- Covers and guides the upper edges of three sliding glass doors on a balance's draft shield. It must keep drafts out and leave the top open for loading.
- Datum, in mm: pan axis, y rearward; z = 0 on the roof's top face.
- Top door: 3 thick, lies on the roof, x ±88, front edge y -73.5 when shut. This part is its shut stop.
- Side doors: 3 thick, mid-planes x ±95.8, upper edges z 2.8, front edges y -72.5. They slide back 125 and return past any guide without catching.
- Corner posts: outer faces x ±99.3 and y -80.3, tops z -6. Screw heads above them reach z 2.4.
- Roof: 2.2 mm screws come up at (±91.1, -55) and (±91.1, 62), and reach z 5.
- Packed, 30 g: 71 N from the top door forward, 49 N from each side door outward.
- 3,000 a year.

Two rails and a crossbar form a U that is open to the rear, so that all three doors can slide out. It needs many small ribs and bosses, which moulding gives in one shot; I use ABS.

The top is 3 mm thick and leaves 0.5 mm above the top door. The rails cover its side edges by about 2 mm and the crossbar its front edge by 2.5 mm. A skirt hangs outside the side doors down to z -11. These overlaps slow the air without gaskets that would drag.

Long ribs guide the top door with 0.5 mm of play on each side. A cross rib, 1.8 mm thick, stops it. At 71 N and a lever of at most 3.5 mm the stress is 71 x 3.5 / (176 x 1.8² / 6) = 2.6 MPa.

Six short ribs on each side stand 0.5 mm off the side door. Their noses are rounded to 0.6 mm, so the returning glass edge slides past. Four blind bosses take the screws, and none shows on top.

CAD program (CadQuery, mm):

```python
"""Top frame. Two rails and a crossbar that cover the doors' edges.

Here z = 0 lies 322.5 mm below the roof's top face (ROOF_Z); x and y run from the pan's axis.
"""

import math
import cadquery as cq

GLASS_T = 3
DOOR_X = 95.8
PANE_Y = -76.8
ROOF_Z = 322.5
TOP_Z = 329
POST_OUT = 3.5
FRAME_X, RAIL_X, FRAME_FRONT_Y, FRAME_REAR_Y, SKIRT_Z, BAR_Z, SKIRT_T, FRAME_T = 102, 86, -84, 146, 311.5, 316.5, 2.3, 3
FRAME_SCREWS = [(x, y) for x in (-91.1, 91.1) for y in (-55, 62)]
GUIDE_NOSE_R = 0.6  # leads the side door's edge past each guide in the top frame
TOP_DOOR_Y = -73.5
SIDES = (-1, 1)


def slope(angle):
    return math.tan(math.radians(angle))


def boss(x, y, tip_z, root_z, d, draft):
    """A drafted round boss or core pin, d across at its tip."""
    root_r = d / 2 + abs(root_z - tip_z) * slope(draft)
    return (
        cq.Workplane("XZ")
        .polyline([(0, tip_z), (d / 2, tip_z), (root_r, root_z), (0, root_z)])
        .close()
        .revolve(360, (0, 0, 0), (0, 1, 0))
        .translate((x, y, 0))
    )


def pad(x, y, tip_z, root_z, draft, radius=0):
    """A drafted block that spans x and y at its tip."""
    levels = []
    for z in (tip_z, root_z):
        grow = abs(z - tip_z) * slope(draft)
        level = cq.Sketch().rect(abs(x[1] - x[0]) + 2 * grow, abs(y[1] - y[0]) + 2 * grow)
        if radius:
            level = level.vertices().fillet(radius + grow).reset()
        levels.append(level.moved(cq.Location(cq.Vector(sum(x) / 2, sum(y) / 2, z))))
    return cq.Workplane("XY").placeSketch(*levels).loft(ruled=True)


ceiling, bar_y = TOP_Z - FRAME_T, (FRAME_FRONT_Y + 1.4, -71)
inner = FRAME_X - SKIRT_T - 0.3

frame = cq.Workplane("XY")
for s in SIDES:
    rail = pad((s * (RAIL_X + 0.3), s * (FRAME_X - 0.3)), (FRAME_FRONT_Y + 0.3, FRAME_REAR_Y - 0.3), TOP_Z, SKIRT_Z, 1, 1.5)
    frame = frame.add(rail.edges(">Z").fillet(1.4))
bar = pad((-RAIL_X - 3, RAIL_X + 3), bar_y, TOP_Z, BAR_Z, 1).edges(">Z and |X").fillet(1.2)
frame = frame.add(bar).combine()
frame = frame.cut(pad((-inner, inner), (PANE_Y - POST_OUT - 0.1, FRAME_REAR_Y + 1), ceiling, SKIRT_Z - 1, 1))

frame = frame.union(pad((-90, 90), (TOP_DOOR_Y - 1.8, TOP_DOOR_Y), ROOF_Z, ceiling + 0.5, 0.5))  # the top door's stop
for s in SIDES:
    frame = frame.union(pad((s * 88.5, s * 90.3), (TOP_DOOR_Y - 1, FRAME_REAR_Y - 2), ROOF_Z, ceiling + 0.5, 1))
    for y in range(-55, 141, 39):  # door guides
        frame = frame.union(
            pad((s * (DOOR_X + GLASS_T / 2 + 0.5), s * (inner + 1)), (y, y + 1.4), SKIRT_Z + 4, ceiling + 0.5, 0.5, GUIDE_NOSE_R)
        )

for x, y in FRAME_SCREWS:
    frame = frame.union(boss(x, y, ROOF_Z, ceiling + 0.5, 5, 1))
for x, y in FRAME_SCREWS:
    frame = frame.cut(boss(x, y, TOP_Z - 1, ROOF_Z - 1, 1.7, 0.5))

result = frame
```
